Cartons reach a packing station slightly off course. This upper side guide is among the first things they meet, and it has to bring them into line.

- The carton is 204 mm wide and 262 mm tall, of corrugated board. An opposite guide leaves 207 mm between the two faces.
- Arriving cartons may stand up to 19 mm off the middle.
- Two posts, 1,290 mm apart, hold the guide by M8 studs 217 mm above the chain. It runs 210 mm past the downstream post and about 400 mm past the upstream one.
- Nothing of it may stand higher than 245 mm above the chain.
- A carton pushes with 20 N, also at the free infeed end, which may give 5 mm.
- Wet surroundings; 30 a year.

The long free end decides the section. A flat bar of 44.45 x 9.53 mm on edge has 3,200 mm⁴ against side loads. With 20 N at the tip, 410 mm beyond the post, it gives 3.1 mm, including the turn of the span behind it. Its tall flat face also spreads the push over the board, and it tops out at 239 mm.

The last 70 mm are bent outward by 15 degrees. That opens the tip by 18 mm. With the 1.5 mm of side room, it catches a carton 19 mm off the middle. The bar bends over its thin side on a 60 mm radius, which is easy to do cold.

Stainless 304 needs no paint that cartons could rub off. Two M8 threads go through the bar at the posts, so the face carries no bolt heads.

The model, in build123d:

```python
"""Carton rail. x runs upstream, y = 0 is the face toward the cartons, and z = 0 is the height of the studs, 217 above the chain."""

import math
from build123d import *

T10 = 9.53


def toward(p, length, angle):
    return p[0] + length * math.cos(math.radians(angle)), p[1] + length * math.sin(math.radians(angle))


CARTON_POSTS = (-560, 730)
CARTON_GUIDE_END = -770
CARTON_RAIL_H = 44.45
RAIL_TIPS = (1140, 1225)
SPLAY = 15
SPLAY_R = 60
RAIL_SPLAY = 70
BELOW = (Align.CENTER, Align.CENTER, Align.MAX)
X = Vector(1, 0, 0)
Y = Vector(0, 1, 0)


def face_at(origin, normal, x_dir=None):
    return Plane(origin, x_dir=x_dir or (Y if abs(Vector(normal).X) > 0.9 else X), z_dir=normal)


def holes(d, points=((0, 0),), on=Plane.XY, depth=None):
    """Through holes, or blind ones that go down from a plane."""
    with Locations(on), Locations(*points):
        Cylinder(d / 2, depth, align=BELOW, mode=Mode.SUBTRACT) if depth else Hole(d / 2)


def on_x(values, y=0):
    return [(x, y) for x in values]


section = Rectangle(T10, CARTON_RAIL_H)
y = T10 / 2
tip = RAIL_TIPS[0]
splay = RAIL_SPLAY

knee = (tip - splay * math.cos(math.radians(SPLAY)), y)
with BuildPart() as part:
    with BuildLine():
        FilletPolyline((CARTON_GUIDE_END, y), knee, toward(knee, splay, SPLAY), radius=SPLAY_R)
    with BuildSketch(face_at((CARTON_GUIDE_END, y, 0), X)):
        add(section)
    sweep()
    holes(8, on_x(CARTON_POSTS), Plane.XZ)

result = part.part
```
